Outside switches must sense the position of a shaft that swings 90 degrees in as little as 0.03 s. This piece carries a magnet, 4 mm in diameter and 5 mm long, on the shaft's end, with the magnet's axis parallel to the shaft at radius 7 mm and 135 degrees anticlockwise from the flat's outward normal, seen from the shaft's other end. The end is 6 mm in diameter with a flat 0.5 mm deep over its last 7 mm. Everything turns inside a room of 10.8 mm radius whose floor lies 1.5 mm beyond the shaft's tip. It may not slip or rattle at 5 to 60 °C, and a repairer must be able to take it off; 20,000 a year.

The magnet's field must reach outside, so the lever is non-magnetic: PBT with 30% glass, moulded in one shot. It is 7 mm long, like the flat, and its D-shaped bore stops at the flat's shoulder, which sets the magnet's height.

An M3 set screw on the flat takes up the 0.15 mm of bore play and can be undone. At 0.15 N m it pushes with about 0.15 / (0.2 × 0.003) = 250 N, trying to burst the hub. The hub is therefore 14 mm across, with almost 4 mm of wall round the bore, except beside the magnet's pocket, which leaves 1.8 mm over 5 of the 7 mm. A boss carries the screw's thread out to 8.5 mm, for the screw's full 6 mm.

The magnet is glued in a 4.2 mm pocket, open toward the shaft's tip, with 1.2 mm of wall. That boss reaches radius 10.3 mm and clears the room by 0.5 mm. The set screw's torque is the weak point: a metal hub's torque could crack the resin.

CAD program (CadQuery, mm):

```python
"""Magnet lever: z = 0 at the shoulder of the shaft's flat, with the tip toward -z and the flat facing -x."""

import math
import cadquery as cq

EDGE = 0.3
M3 = 3
SHAFT_D = 6
FLAT_DEPTH = 0.5
STUB_FLAT_L = 7
DRAFT = 0.6
LEVER_HUB_D, LEVER_PLAY = 14, 0.15  # the hub's ring bears the set screw's thrust
MAGNET_D, MAGNET_L, MAGNET_R, MAGNET_BOSS_D, GLUE_GAP = 4, 5, 7, 6.6, 0.2
MAGNET_AT = 315  # anticlockwise from +x, seen from +z: 135 degrees on from the flat's normal, which is at 180
SET_SCREW_L, SET_BOSS_W = 6, 6
FLAT_X = SHAFT_D / 2 - FLAT_DEPTH


def polar(radius, angle):
    return radius * math.cos(math.radians(angle)), radius * math.sin(math.radians(angle))


MAGNET_SPOT = polar(MAGNET_R, MAGNET_AT)


def make_magnet_lever(screw_hole=M3):
    plan = (
        cq.Sketch()
        .circle(LEVER_HUB_D / 2)
        .push([MAGNET_SPOT])
        .circle(MAGNET_BOSS_D / 2)
        .reset()
        .push([(-(FLAT_X + SET_SCREW_L) / 2, 0)])
        .rect(FLAT_X + SET_SCREW_L, SET_BOSS_W)
        .reset()
        .clean()
        .vertices()
        .filter(lambda v: abs(v.Y) > 1 and v.X < MAGNET_R)
        .fillet(0.6)
        .reset()
    )
    lever = cq.Workplane("XY").placeSketch(plan).extrude(-STUB_FLAT_L, taper=DRAFT)

    # D-shaped shaft hole, chamfered along its round part
    r = (SHAFT_D + LEVER_PLAY) / 2
    flat = (
        cq.Workplane("XY", origin=(-FLAT_X - LEVER_PLAY / 2 - SHAFT_D, 0, -STUB_FLAT_L))
        .box(SHAFT_D, SHAFT_D, STUB_FLAT_L, centered=(False, True, False))
    )
    shaft_hole = (
        cq.Workplane("XZ")
        .polyline([(0, 0), (r + EDGE, 0), (r, -EDGE), (r, -STUB_FLAT_L), (0, -STUB_FLAT_L)])
        .close()
        .revolve(360, (0, 0, 0), (0, 1, 0))
        .cut(flat)
    )

    # magnet pocket, open toward the tip
    r = (MAGNET_D + GLUE_GAP) / 2
    magnet_hole = (
        cq.Workplane("XZ", origin=(*MAGNET_SPOT, -STUB_FLAT_L))
        .polyline([(0, 0), (r + 0.2, 0), (r, EDGE), (r, MAGNET_L), (0, MAGNET_L)])
        .close()
        .revolve(360, (0, 0, 0), (0, 1, 0))
    )

    set_screw_hole = (
        cq.Workplane("YZ", origin=(0, 0, -STUB_FLAT_L / 2))
        .circle(screw_hole / 2)
        .extrude(-FLAT_X - SET_SCREW_L)
    )
    return lever.cut(shaft_hole).cut(magnet_hole).cut(set_screw_hole)


result = make_magnet_lever()
```
